Needed: 200,000 a year of the gear that drives the last wheel of a floor robot's gearbox, and turns a shaft of its own with it.

- Shaft: steel, 2 mm, with a collar 3.4 mm across from z 0 to z 1. The gear must turn with it and stop against the collar.
- Housing faces at z -0.05 and z 6.3.
- Driving pinion: acetal, 10 teeth, module 0.5, shift +0.3, 11.5 mm away, z 0 to 3.2. Reduction 3.6. Above it, z 3.2 to 6, its own wheel is 15.7 mm across.
- Driven wheel: acetal, 42 teeth, module 0.5, shift -0.3, 13 mm away, z 3.2 to 6. Reduction 4.2. Its hub below is 6.2 mm across.
- About 340 rpm. The driven wheel takes 70 mN m in hard running, and 200 for up to a second in a jam.
- Greased.

Two wheels in two levels: 36 teeth below, 2.8 mm wide, and a 10-tooth pinion above. The lower wheel ends 0.4 mm under both neighbouring wheels, which pass over it. The pinion, 6.3 mm across, clears the driving shaft's wheel by 0.5 mm.

The pinion is the weak place. In hard running it passes 70/4.2 = 17 mN m, or 5.3 N at a tooth's tip. With a root 0.75 mm thick and a 1.1 mm lever, that is about 23 MPa. A jam raises it to about 65 MPa. Nylon moist from the air yields at about 45, and a tooth's root gives way altogether at 1.5 times that, 68. So a jam may leave teeth bent, and it has to be tested with moist gears. The +0.3 shift makes the root as thick as it is.

It is moulded in PA6, to run against acetal. A recess 1 mm deep swallows the shaft's collar, so the collar takes no height. Above it a 1.94 mm bore presses on the shaft over 4.7 mm, after a lead-in of 0.3 mm.

The model, in build123d:

```python
"""Third gear. The brief's z 0 is z 32.7 here."""

import math
from build123d import *

CUT = Mode.SUBTRACT


def polar(r, angle, centre=(0, 0)):
    return centre[0] + r * math.cos(math.radians(angle)), centre[1] + r * math.sin(math.radians(angle))


DRAFT = 1
PRESS = 0.06  # interference of steel in acetal, nylon and PP
LEAD_IN = 0.3
PIN_D = 2
PIN_COLLAR_D = 3.4
COLLAR_T = 1
MODULE, PINION, SHIFT, BACKLASH = 0.5, 10, 0.3, 0.09
THIRD_TEETH = 36
LOW_Z, HIGH_Z = (32.7, 35.5), (35.9, 38.7)  # the two levels of gears


def tapered(sketch, z0, z1, angle=DRAFT):
    """The sketch at z0, drawn to z1 and narrowing on the way by the draft angle."""
    way = math.copysign(1, z1 - z0)
    solid = Solid.extrude(sketch.face().moved(Location((0, 0, z0))), (0, 0, z1 - z0))
    walls = [f for f in solid.faces() if abs(f.normal_at().Z) < 0.5]
    return solid.draft(walls, Plane((0, 0, z0), z_dir=(0, 0, way)), angle) if angle else solid


def peg(d, z0, z1, angle=DRAFT):
    """A round boss or core of diameter d at z0 that narrows toward z1."""
    plane, high = Plane((0, 0, z0), z_dir=(0, 0, z1 - z0)), abs(z1 - z0)
    if not angle:
        return Solid.make_cylinder(d / 2, high, plane)
    return Solid.make_cone(d / 2, d / 2 - high * math.tan(math.radians(angle)), high, plane)


def spun(*profile):
    """A solid of revolution about z from (radius, z) corners."""
    with BuildPart() as solid:
        with BuildSketch(Plane.XZ):
            Polygon(*profile, align=None)
        revolve(axis=Axis.Z)
    return solid.part


def bore(d, z0, z1, lead=LEAD_IN, angle=0):
    """A hole with a lead-in at its mouth, z0."""
    return spun((0, z0), (d / 2 + lead, z0), (d / 2, z0 + math.copysign(lead, z1 - z0)), (d / 2 - abs(z1 - z0) * math.tan(math.radians(angle)), z1), (0, z1))


def flank(module, teeth, shift, addendum=1):
    """Radius and half angle of a 20 degree involute tooth at its root, at the start and middle of its flank, and at its tip."""
    pitch, pressure = module * teeth / 2, math.radians(20)
    base, root, tip = pitch * math.cos(pressure), pitch + module * (shift - 1.25), pitch + module * (shift + addendum)
    involute = lambda a: math.tan(a) - a
    thick = module * (math.pi / 2 + 2 * shift * math.tan(pressure)) - BACKLASH / 2
    start = max(base, root + 0.15 * module)
    return [(r, thick / 2 / pitch + involute(pressure) - involute(math.acos(min(base / r, 1)))) for r in (root, start, (start + tip) / 2, tip)]


def toothed(teeth, points):
    """The outline of a wheel whose first tooth lies on +x."""
    edges = []
    for k in range(teeth):
        rise, fall, after = ([polar(r, 360 * n / teeth + s * math.degrees(a)) for r, a in points] for n, s in ((k, -1), (k, 1), (k + 1, -1)))
        edges += [Edge.make_line(*rise[:2]), Edge.make_three_point_arc(*rise[1:]), Edge.make_line(rise[3], fall[3]),
                  Edge.make_three_point_arc(*fall[:0:-1]), Edge.make_line(fall[1], fall[0]), Edge.make_line(fall[0], after[0])]
    return Face(Wire(edges))


def spur(teeth, shift, z0, z1):
    return tapered(toothed(teeth, flank(MODULE, teeth, shift)), z0, z1, 0)


with BuildPart() as gear:
    add(spur(THIRD_TEETH, -SHIFT, *LOW_Z))
    add(spur(PINION, SHIFT, LOW_Z[1], HIGH_Z[1]))
    add(peg(PIN_COLLAR_D + 0.2, LOW_Z[0], LOW_Z[0] + COLLAR_T, 0), mode=CUT)
    add(bore(PIN_D - PRESS, LOW_Z[0] + COLLAR_T, HIGH_Z[1]), mode=CUT)

result = gear.part
```
